This is the frame-side half of a drone arm's folding joint. Datum: the joint's face on the arm's axis, x outward, y to the folding side, z up.
- A 30 mm tube comes from the frame and ends at x = −11; a 4 mm vertical pin crosses it at x = −38.
- The other half turns on a 4 mm vertical pin at y = 12, tight in its two cheeks. These lie at z = 5 to 10 above and below, rounded 4.5 mm about the pin. It folds 135°, with a stop at each end.
- A locking sleeve slides over from outside: bore 36.4 mm from x = 3 outward, M38 x 1.5 thread from −10 to 0. Its M3 locking screw points inward at x = −12.3, down to 17.85 mm radius.
- Leads run through a liner 18.9 mm across, centred at y = −5.5.

Load: 66 N upward, 252 mm beyond the face. Outdoors, wet, folded daily. 800 a year.

Nearly everything here is round about the arm's axis, so I turn it from 6061 bar and mill only the knuckle. Anodising protects the thread, which is used every day.

The tube is bonded 32 mm deep in a 30.1 mm bore and cross-pinned. At that pin the barrel carries 66 N x 290 mm; with 34 mm outside it has 1,490 mm³, so 13 MPa, and about 40 beside the pin's hole, even without the tube's help.

A single lug, 9.8 mm wide, fits between the cheeks, and its 4.03 mm hole turns on the pin. The lug stays within the 36 mm nose, so the sleeve passes over it. The flat face is the open stop. Beyond the pin a bevel at half the folding angle, 67.5°, meets its partner as the folded stop.

A groove 4 mm wide and 35.7 mm across ends the thread and also takes the locking screw's tip. The 19 mm lead bore sits off centre, which leaves 6 mm of metal toward the pin hole. The cross pin's hole is countersunk, so its head stays below the surface.

The part in CadQuery (millimetres):

```python
"""Inner hinge."""

import math
import cadquery as cq

TUBE_SEAT_D = 30.1
TUBE_START = 11
TUBE_PIN_AT = 27
CROSS_PIN_END = 16.7
CROSS_PIN_HEAD_D = 5.6
BARREL_D = 34
NOSE_D = 36
SLEEVE_THREAD = 38
INNER_END = -43
COLLAR_AT = -21
CROSS_PIN_SINK_D = CROSS_PIN_HEAD_D + BARREL_D - 2 * CROSS_PIN_END
GROOVE_AT, GROOVE_W, GROOVE_D = -14.5, 4, 35.7  # the thread's relief, which also takes the thumb screw's tip
FOLD = 135
PIN_Y, PIN_D, LUG_R, LUG_FILLET = 12, 4, 4.5, 5.2
LUG_W = 9.8
FORK_DEPTH = 7.6
FORK_FROM = 1.5
FORK_R = 3.2
LUG_HOLE_D = PIN_D + 0.03
INNER_CUTS = [(LUG_W / 2, 30), (-30, -LUG_W / 2)]
WIRE_BORE_D, WIRE_BORE_Y = 19, -5.5
INNER_HALF_OUT = [(BARREL_D / 2 - 0.5, INNER_END), (BARREL_D / 2, INNER_END + 0.5), (BARREL_D / 2, COLLAR_AT), (SLEEVE_THREAD / 2 - 0.5, COLLAR_AT), (SLEEVE_THREAD / 2, COLLAR_AT + 0.5)]
INNER_HALF_NOSE = [(SLEEVE_THREAD / 2, -2), (NOSE_D / 2, -1), (NOSE_D / 2, LUG_R)]
INNER_HALF_IN = [(TUBE_SEAT_D / 2 + 0.5, INNER_END), (TUBE_SEAT_D / 2, INNER_END + 0.5), (TUBE_SEAT_D / 2, -TUBE_START), (0, -TUBE_START)]


def half_section(points):
    """The half section of a round piece along x, from (radius, place) points."""
    return cq.Workplane("XY").polyline([(a, r) for r, a in points]).close()


def polar(radius, angle):
    return radius * math.cos(math.radians(angle)), radius * math.sin(math.radians(angle))


def knuckle_plan():
    """The hinge half from above, drawn from the pin: the joint's face, the lug round the pin, and the bevel that stops the fold."""
    bevel_angle = 90 + FOLD / 2
    bevel = polar(30, bevel_angle)
    # where the lug's fillets end: along the straight sides, and round the lug
    reach = math.sqrt((LUG_R + LUG_FILLET) ** 2 - LUG_FILLET**2)
    swing = math.degrees(math.asin(LUG_FILLET / (LUG_R + LUG_FILLET)))
    return (
        cq.Workplane("XY", origin=(0, PIN_Y, 0))
        .moveTo(0, -30 - PIN_Y)
        .lineTo(0, -reach)
        .tangentArcPoint(polar(LUG_R, -90 + swing), relative=False)
        .tangentArcPoint(polar(LUG_R, bevel_angle - swing), relative=False)
        .tangentArcPoint(polar(reach, bevel_angle), relative=False)
        .lineTo(*bevel)
        .lineTo(-70, bevel[1])
        .lineTo(-70, -30 - PIN_Y)
        .close()
    )


def fork_cut(z0, z1):
    """Room for the other half's lugs, rounded as seen along the arm."""
    return (
        cq.Workplane("XY")
        .box(2 * FORK_DEPTH, 30, z1 - z0, centered=(True, False, False))
        .edges("|X")
        .fillet(FORK_R)
        .translate((0, FORK_FROM, z0))
    )


half = half_section([*INNER_HALF_OUT, *INNER_HALF_NOSE, (0, LUG_R), *INNER_HALF_IN[::-1]]).revolve(360, (0, 0, 0), (1, 0, 0))
groove = half_section([(GROOVE_D / 2, GROOVE_AT), (30, GROOVE_AT), (30, GROOVE_AT + GROOVE_W), (GROOVE_D / 2, GROOVE_AT + GROOVE_W)]).revolve(360, (0, 0, 0), (1, 0, 0))
half = half.cut(groove).intersect(knuckle_plan().extrude(30, both=True))

for z0, z1 in INNER_CUTS:
    half = half.cut(fork_cut(z0, z1))

wire_bore = cq.Workplane("YZ").center(WIRE_BORE_Y, 0).circle(WIRE_BORE_D / 2).extrude(1.5 * TUBE_START, both=True)
pin_hole = cq.Workplane("XY").center(0, PIN_Y).circle(LUG_HOLE_D / 2).extrude(25, both=True)  # turns on the pin
half = half.cut(wire_bore).cut(pin_hole)

half = (
    half.copyWorkplane(cq.Workplane("XY", origin=(0, 0, BARREL_D / 2)))
    .pushPoints([(-TUBE_START - TUBE_PIN_AT, 0)])
    .cskHole(PIN_D, CROSS_PIN_SINK_D, 90)
)

result = half
```
